Housing for a belt drive between a screw and the parallel motor above it. Datum: screw axis, rear face z = 0, y toward the motor.

- Front, z = 42: bearing block, 57 mm square, pilot 41.95 x 7.5, two M4 screws at (±11, 24.5).
- Also at z = 42: motor at y = 74.4, pilot 38.1, four M4 on a 66.7 circle at 45 degrees. It slides 3 mm along y. Its screws enter a 64 x 57 x 4 plate inside, kept by M3 shoulder screws 26.5 either side.
- Belt: outer radius 19.7 round the screw, 10.2 round the motor; pulley flanges 20.6 and 11.6; pulleys and screws from z = 3.8.
- Rear: 3 mm cover, set in non-setting sealant and held by four countersunk M3 screws at (±32, 39.5) and (±32, 107), then a 57 mm square clevis with 3 mm dowels at (-23, -15) and (23, 15).
- M5 bolts at (±22, ±22) clamp everything.
- Thrust 3,600 N both ways; belt pull 350 N.
- Dust and splashes stay out.
- Room: 90 wide, up to y = 145.
- 600 a year; low tooling cost.

A deep box at 600 a year, with little money for tools, suits sand casting. I use A356 and mill the faces, seats, slots and the belt's room afterwards. Straight outside walls, 42 mm deep, wouldn't leave the sand cleanly, so they have 1 degree of draft, opening toward the rear. That adds 0.7 mm a side at z = 0, where the case is 81.5 mm wide. The room is cast undersize with the same draft, then milled straight to its outline all round and over its full depth. Cast to size at the rear and left unmilled, its wall would stand 0.6 mm further in at the floor. That would leave 0.4 mm round the block's pilot, which reaches 1.5 mm into the room, and less at the corners of the motor's plate: closer than a sand casting holds.

At the front, the outline follows the 57 mm frame below and widens to 80 mm above for the motor's plate. Between the upper bolts the room narrows to a neck. The belt clears it by 0.8 mm, and 1 mm of wall remains beside each of these two bolt holes.

The floor is 6 mm thick. It has a slot of 38.4 x 41.4 mm for the motor's pilot and four of 4.5 x 7.5 mm for its screws, which give the 3 mm of slide. Grooves take 1 mm O-rings round both pilots; the screw slots outside them are covered only by the motor's flange. The rings alone wouldn't keep splashes out: the flange overlaps the slots' ends by 1.5 mm at mid-slide and by next to nothing at the end of the slide. The holes for the block's two M4 screws lie outside their ring too. So the flange and the heads of all six screws, with any washers under them, are set in non-setting sealant, which still lets the motor slide. A tight belt holds the motor near mid-slide; a bead of the sealant round the flange's edge covers the slots' ends where the overlap is less.

At the rear, the cover lies on a ledge 2.7 mm down. Being 3 mm thick, it stands 0.3 mm proud, and the clevis presses on the ledge instead of the 2.7 mm rim.

The model, in CadQuery:

```python
"""Belt case."""

import math
import cadquery as cq

LEAD_IN = 0.5  # chamfer on seats
COARSE = {2.5: 0.45, 3: 0.5, 4: 0.7, 5: 0.8, 6: 1.0}  # metric pitches
CLEAR = {2.5: 2.9, 3: 3.4, 4: 4.5, 5: 5.5, 6: 6.6}  # clearance holes
FRAME, FRAME_R = 57, 4
TIE_PITCH = 44
TIES = [(x * TIE_PITCH / 2, y * TIE_PITCH / 2) for x, y in ((1, 1), (-1, 1), (-1, -1), (1, -1))]
CASE_SEAL = 45  # the screws' holes lie outside the rings, so the motor's flange and the screws' heads are set in sealant
CORD = 1
CORD_GROOVE_W = 1.5
CORD_GROOVE_DEPTH = 0.8
DOWELS = [(-23, -15), (23, 15)]  # they put the clevis's pivot pin on the screw's axis, and lie opposite, so the clevis pulls off straight
DOWEL_D = 3
DOWEL_SLIP = 3.03
DOWEL_DEPTH = 8
CASE_L, CASE_W, CASE_TOP = 42, 80, 115
CASE_WAIST, CASE_SHOULDER = 26, 32.5  # the heights between which it widens
CASE_INSIDE_R = 6.5  # inside corners
CASE_FLOOR = 6  # the wall toward the motor
CASE_FLARE = CASE_L * math.tan(math.radians(1))  # 1 degree of draft makes the outside so much wider a side at the rear
ROOM_R, ROOM_LEAN, ROOM_RUN = 22, 11, 26  # room round the large pulley, and its neck between the tie bolts
ROOM = [(34, 47), (34, 100), (23, 111)]  # half of the belt's room above the neck
CASE_RIM = 2  # the cover's rebate lies so far inside the front outline; the draft thickens the rim
REBATE_R = 2.6
COVER_T = 3
COVER_PROUD = 0.3  # the clevis bears through the cover on the case's ledge, clear of the thin rim
COVER_TAP = 8
COVER_SCREWS = [(x * 32, y) for x in (-1, 1) for y in (39.5, 107)]
CASE_SCREWS = [(-11, 24.5), (11, 24.5)]  # into the bearing block
CASE_BORE = 42  # for the block's pilot
BELT_TAKE_UP, PILOT_PLAY = 3, 0.3  # the motor slides so far to tighten the belt
KEEPERS = [(-26.5, 0), (26.5, 0)]
CENTRES = 74.4
MOTOR_PILOT_D = 38.1
MOTOR_PCD = 66.7
MOTOR_BOLTS = [(MOTOR_PCD / 2 * math.cos(a), MOTOR_PCD / 2 * math.sin(a)) for a in map(math.radians, (45, 135, 225, 315))]
CLEVIS_X = -COVER_PROUD
LEDGE_X = CLEVIS_X + COVER_T
FLOOR_X = CASE_L - CASE_FLOOR


def drill_depth(d, depth):
    return depth + 3 * COARSE[d]


def mirrored(half):
    return half + [(-x, y) for x, y in reversed(half)]


def case_outline(inset=0.0, corner=FRAME_R):
    side, wide = FRAME / 2 - inset, CASE_W / 2 - inset
    turn = math.atan2(CASE_W / 2 - FRAME / 2, CASE_SHOULDER - CASE_WAIST)
    rise = inset * math.tan(turn / 2)  # the sloping sides' corners move up as the outline shrinks
    waist = CASE_WAIST + rise
    half = [(side, -FRAME / 2 + inset), (side, waist), (wide, CASE_SHOULDER + rise), (wide, CASE_TOP - inset)]
    outline = cq.Wire.makePolygon([cq.Vector(x, y, 0) for x, y in mirrored(half)], close=True)
    outline = outline.fillet2D(corner, [v for v in outline.Vertices() if abs(v.Y - waist) > 1e-4])
    return outline.fillet2D(CASE_INSIDE_R + inset, [v for v in outline.Vertices() if abs(v.Y - waist) < 1e-4])


def belt_room():
    lean = math.radians(ROOM_LEAN)
    neck = [
        (ROOM_R * math.cos(lean) - run * math.sin(lean), ROOM_R * math.sin(lean) + run * math.cos(lean))
        for run in (0, ROOM_RUN)
    ]
    corners = mirrored(neck + ROOM)
    rim = cq.Workplane().polyline(corners).threePointArc((0, -ROOM_R), corners[0]).wire().val()
    return rim.fillet2D(CASE_INSIDE_R, [v for v in rim.Vertices() if v.Y > ROOM_R])


def prism(outline, height):
    return cq.Workplane().add(outline).toPending().extrude(height)


def rebate_outline(play=0.0):
    return case_outline(CASE_RIM + play, REBATE_R - play)


front = cq.Workplane("XY")
ledge = cq.Workplane("XY", origin=(0, 0, LEDGE_X))
rear = cq.Workplane("XY", origin=(0, 0, CASE_L))

body = cq.Solid.makeLoft(
    [case_outline(-CASE_FLARE, FRAME_R + CASE_FLARE), case_outline().translate(cq.Vector(0, 0, CASE_L))], True
)
case = (
    cq.Workplane(obj=body)
    .cut(prism(belt_room(), FLOOR_X))  # milled all round, so it has no draft
    .cut(prism(rebate_outline(), LEDGE_X))
)

# slots for the motor's pilot and bolts
case = (
    case.copyWorkplane(front)
    .pushPoints([(0, CENTRES)])
    .slot2D(MOTOR_PILOT_D + PILOT_PLAY + BELT_TAKE_UP, MOTOR_PILOT_D + PILOT_PLAY, 90)
    .cutBlind(CASE_L)
    .copyWorkplane(front)
    .pushPoints([(x, y + CENTRES) for x, y in MOTOR_BOLTS])
    .slot2D(CLEAR[4] + BELT_TAKE_UP, CLEAR[4], 90)
    .cutBlind(CASE_L)
)

# the block's seat, a bore with a lead-in
case = (
    case.copyWorkplane(rear)
    .circle(CASE_BORE / 2)
    .cutBlind(-CASE_FLOOR)
    .cut(
        cq.Workplane(
            obj=cq.Solid.makeCone(
                CASE_BORE / 2, CASE_BORE / 2 + LEAD_IN, LEAD_IN, pnt=cq.Vector(0, 0, CASE_L - LEAD_IN)
            )
        )
    )
)

# grooves for O-rings, and the keepers' holes
case = (
    case.copyWorkplane(rear)
    .pushPoints([(0, 0), (0, CENTRES)])
    .circle((CASE_SEAL + CORD + CORD_GROOVE_W) / 2)
    .circle((CASE_SEAL + CORD - CORD_GROOVE_W) / 2)
    .cutBlind(-CORD_GROOVE_DEPTH)
    .copyWorkplane(rear)
    .pushPoints([(x, y + CENTRES) for x, y in KEEPERS])
    .circle(3 / 2)
    .cutBlind(-CASE_FLOOR)
)

# clearance holes
case = (
    case.copyWorkplane(front)
    .pushPoints(TIES)
    .circle(CLEAR[5] / 2)
    .cutBlind(CASE_L)
    .copyWorkplane(front)
    .pushPoints(CASE_SCREWS)
    .circle(CLEAR[4] / 2)
    .cutBlind(CASE_L)
)

# tapped holes and dowel holes in the ledge
for points, d, depth in (
    (COVER_SCREWS, 3, COVER_TAP),
    (COVER_SCREWS, 3 - COARSE[3], drill_depth(3, COVER_TAP)),
    (DOWELS, DOWEL_SLIP, DOWEL_DEPTH),
    (DOWELS, DOWEL_D - 0.1, DOWEL_DEPTH + 1),
):
    case = case.cut(ledge.pushPoints(points).circle(d / 2).extrude(depth))

result = case
```
